A servo motor's rotor has two rows of magnets, each on a core of its own that carries their flux and passes their torque to the shaft.
- Shaft seat 16.03 across; the core is pressed on and must stay without a key
- Ten arc magnets a row, 23.9 long, inner faces at radius 14.55, neighbours 1.1 apart; they are glued on and later bound with yarn
- Each magnet must find its place without a jig and stay there while the glue sets
- 24 of length for each core
- Flux density at the magnets about 1 T
- 1.9 N m peak for each core, 4,500 rpm
- 100,000 cores a year

The section is the same from end to end, so it can be pressed from iron powder and sintered with its magnet seats finished. Only the bore is reamed, to 16.00 mm, which gives 0.03 mm of interference on the shaft. A 0.3 mm chamfer at one end leads it on.

The outside is 29 mm across, 0.05 mm under the magnets' inner faces, which leaves a film for glue. Ten ribs, 1 mm wide and 0.6 mm high, stand in the gaps between magnets with 0.05 mm a side. They set the spacing. Their low height keeps steel away from most of the magnets' flanks, where it would leak flux.

The ring is 6.5 mm thick. Half a pole's flux, from 4.6 mm of arc at 1 T, passes through it at about 0.7 T, so the iron is far from saturated.

The model, in FreeCAD:

```python
"""Rotor core."""

import math

import FreeCAD as App
import Part
from FreeCAD import Vector

ROTOR_SEAT_D = 16
EDGE = 0.3
POLES = 10
ROW_L = 24
ROTOR_CORE_D, ROTOR_RIB_W, ROTOR_RIB_H = 29, 1, 0.6


def circles(part, d, z):
    return [e for e in part.Edges if isinstance(e.Curve, Part.Circle) and abs(e.Curve.Radius - d / 2) < 1e-4 and abs(e.Curve.Center.z - z) < 1e-4]


def rotor_core_section():
    r = ROTOR_CORE_D / 2
    w = ROTOR_RIB_W / 2
    root = math.sqrt(r**2 - w**2)
    top = r + ROTOR_RIB_H
    bend = EDGE * (1 - math.sqrt(0.5))
    step = 360 / POLES
    edges = []
    for i in range(POLES):
        turn = App.Rotation(Vector(0, 0, 1), (i + 0.5) * step)
        next_turn = App.Rotation(Vector(0, 0, 1), ((i + 1) % POLES + 0.5) * step)
        gap = App.Rotation(Vector(0, 0, 1), (i + 1) * step)

        # one rib, with its outer corners rounded
        p = [turn.multVec(Vector(x, y, 0)) for x, y in (
            (root, -w),
            (top - EDGE, -w),
            (top - bend, -w + bend),
            (top, -w + EDGE),
            (top, w - EDGE),
            (top - bend, w - bend),
            (top - EDGE, w),
            (root, w),
        )]
        edges += [
            Part.LineSegment(p[0], p[1]).toShape(),
            Part.Arc(p[1], p[2], p[3]).toShape(),
            Part.LineSegment(p[3], p[4]).toShape(),
            Part.Arc(p[4], p[5], p[6]).toShape(),
            Part.LineSegment(p[6], p[7]).toShape(),
        ]

        # core surface up to the next rib
        middle = gap.multVec(Vector(r, 0, 0))
        end = next_turn.multVec(Vector(root, -w, 0))
        edges.append(Part.Arc(p[7], middle, end).toShape())
    return Part.Face(Part.Wire(edges))


core = rotor_core_section().extrude(Vector(0, 0, ROW_L))
core = core.cut(Part.makeCylinder(ROTOR_SEAT_D / 2, ROW_L + 2, Vector(0, 0, -1)))
core = core.Solids[0]
core = core.makeChamfer(EDGE, circles(core, ROTOR_SEAT_D, 0))

result = core
Part.show(result)
```
